- Closes the bottom of a rotary table's gear case and holds the vertical tilt worm, both sideways and endways.
- Datum: a flat seat under the case, 47 across, up positive. Millimetres.
- Case: bored 33 from +21 upward; below that the bore may be opened to 36.
- Worm shaft: 11.96 diameter, steel, about 13 rpm, greased.
- Thrust bearings 51101, 26 across and 9 high: one stands on the part at +58, the other is drawn up against it from below at +27. Each can bring 2,375 N.
- Under the lower bearing come a washer and an M10 nut, down to +4.6; the shaft ends at +2. Owners reach the nut from below to take up end play.
- A bought sealing cap, 28 × 7, keeps coolant out.
- The machine table lies at −8.
- The worm is built up on this part and goes in with it.
- Yearly need: 600.

The plug fixes the worm's height, so it screws in until its 46 mm head meets the seat. Its two bearing faces then stand at +58 and +27 with nothing to adjust.

I turn it from grey iron. The 12 mm bore is itself the shaft's bearing, 31 mm long, and iron with grease suits a steel shaft at 13 rpm.

A 32.98 mm body centres it in the 33 mm bore. M36 × 1.5 holds it; this thread is larger than the body, so the body passes through it.

The room below is 28 mm across. That clears the 26 mm bearing by 1 mm all round and takes the sealing cap at its mouth. The wall left beside it is 2.5 mm, where the thrust makes only 2,375 / 238 mm² = 10 N/mm².

The head is 4.5 mm thick and stays 3.5 mm above the machine table. It has two 4 mm holes for a pin spanner. They go right through the head and open into the thread's relief behind the seat, so with a dry thread coolant would get round the cap and up into the case. I therefore have the M36 thread coated all round with a non-hardening thread sealant before the plug is screwed in. The spanner can still undo it; the thread is then cleaned and coated afresh.

The model, in FreeCAD:

```python
"""Thrust plug."""

import FreeCAD as App
import Part
from FreeCAD import Vector

EDGE = 0.5
INPUT_FACE = 14
INPUT_Z = 88
GEAR_HUB_L = 6
TILT_JOURNAL = 12
RACE_H = 9
PLUG_D, PLUG_THREAD, PLUG_HEAD, PLUG_SEAT_Z, PLUG_THREAD_L = 33, 36, 46, 8, 15
PLUG_L = INPUT_Z - INPUT_FACE / 2 - GEAR_HUB_L - RACE_H - PLUG_SEAT_Z
PLUG_PCD, PLUG_HEAD_T, PLUG_ROOM, PLUG_FLOOR = 37, 4.5, 28, 27


def stepped(start, *steps, bore=False):
    """The outline (r, z) of steps (diameter, end[, chamfer]), with every standing edge broken."""
    way, points = -1 if bore else 1, []
    for k, (d, end, *own) in enumerate(steps):
        r, c = d / 2, own[0] if own else EDGE
        first = c and (k == 0 or way * (d - steps[k - 1][0]) > 2 * c)
        last = c and (k == len(steps) - 1 or way * (d - steps[k + 1][0]) > 2 * c)
        points += [(r - way * c, start), (r, start + c)] if first else [(r, start)]
        points += [(r, end - c), (r - way * c, end)] if last else [(r, end)]
        start = end
    return points


def section(outside, inside):
    """The half section between two outlines (r, z), ready to revolve."""
    points = [Vector(r, 0, z) for r, z in outside + inside[::-1]]
    return Part.Face(Part.makePolygon(points + points[:1]))


def grooves(shape, *rings):
    """Square grooves and thread reliefs: (root diameter, from, to)."""
    for d, z0, z1 in rings:
        ring = Part.makeCylinder(d / 2 + 15, z1 - z0, Vector(0, 0, z0))
        root = Part.makeCylinder(d / 2, z1 - z0, Vector(0, 0, z0))
        shape = shape.cut(ring.cut(root))
    return shape


PLUG = stepped(-PLUG_HEAD_T, (PLUG_HEAD, 0), (PLUG_THREAD, PLUG_THREAD_L, 1), (PLUG_D - 0.02, PLUG_L, 1))
PLUG_BORE = stepped(-PLUG_HEAD_T, (PLUG_ROOM, PLUG_FLOOR), (TILT_JOURNAL, PLUG_L), bore=True)
PLUG_RELIEF = (PLUG_THREAD - 2.5, 0, 3)

plug = section(PLUG, PLUG_BORE).revolve(Vector(0, 0, 0), Vector(0, 0, 1), 360)
plug = grooves(plug, PLUG_RELIEF)
for x in (PLUG_PCD / 2, -PLUG_PCD / 2):
    plug = plug.cut(Part.makeCylinder(4 / 2, PLUG_HEAD_T, Vector(x, 0, -PLUG_HEAD_T)))  # for a pin spanner; open to the relief, so the thread goes in with sealant

result = plug.removeSplitter()
Part.show(result)
```
